- Purpose: carry 1.5 W from the back of a drone's camera module into the light-alloy housing behind it.
- Datum: centre of the module's back face, 30 x 25 mm.
- Housing: meets the part only at two round bosses, 5.8 mm across, 8 mm to each side and 2 mm above centre. Their faces stand 1.0 mm behind the module.
- An M1.6 screw runs through each boss into the module, and clamps whatever lies between.
- It tilts with the camera on a small motor, so weight counts.
- Air at up to 40 °C; 300,000 a year.

The gap sets the thickness: 1.0 mm, with module, plate and bosses clamped together. What remains to choose is metal and outline.

The heat has to travel sideways, about 8 mm from the middle to each boss. In aluminium 1050, 17 mm wide and 1 mm thick, that path has 0.008 / (220 × 17 × 10⁻⁶) = 2.1 K/W. Two such paths side by side carry 1.5 W with 1.6 K of rise, so a larger or thicker plate would gain little.

I therefore stop at 22 x 17 mm with 3 mm corners. That covers the middle of the module and both bosses, and weighs 1.0 g. Two 2 mm holes clear the screws.

Copper conducts better, but is the wrong metal here. Each path would have 0.008 / (390 × 17 × 10⁻⁶) = 1.2 K/W, so the rise would be 0.9 K instead of 1.6 K, but the plate would weigh 3.2 g instead of 1.0 g. On a part that tilts, 2.2 g matter more than 0.7 K, and in damp air bare copper would also corrode the light-alloy bosses.

A flat plate with two holes is a stamping: pierced and blanked in one compound die, then tumbled, so that no burr holds the faces apart.

The part in OpenSCAD (millimetres):

```openscad
// Heat spreader, stamped from aluminium 1050.

$fn = 96;
eps = 0.01;

SIDES = [-1, 1];  // left, right
SPREADER = [[-11, -8], [11, -8], [11, 9], [-11, 9]];
CORNER_RADIUS = 3;
CAMERA_SCREWS = [for (s = SIDES) [s * 8, 2]];
SCREW_RADIUS = 1;
THICKNESS = 1;

module outline(corners, radius) {
    offset(r = radius)
        offset(delta = -radius)
            polygon(corners);
}

module spreader() {
    difference() {
        linear_extrude(THICKNESS)
            outline(SPREADER, CORNER_RADIUS);
        for (p = CAMERA_SCREWS)
            translate([p[0], p[1], -eps])
                cylinder(r = SCREW_RADIUS, h = THICKNESS + 2 * eps);
    }
}

spreader();
```
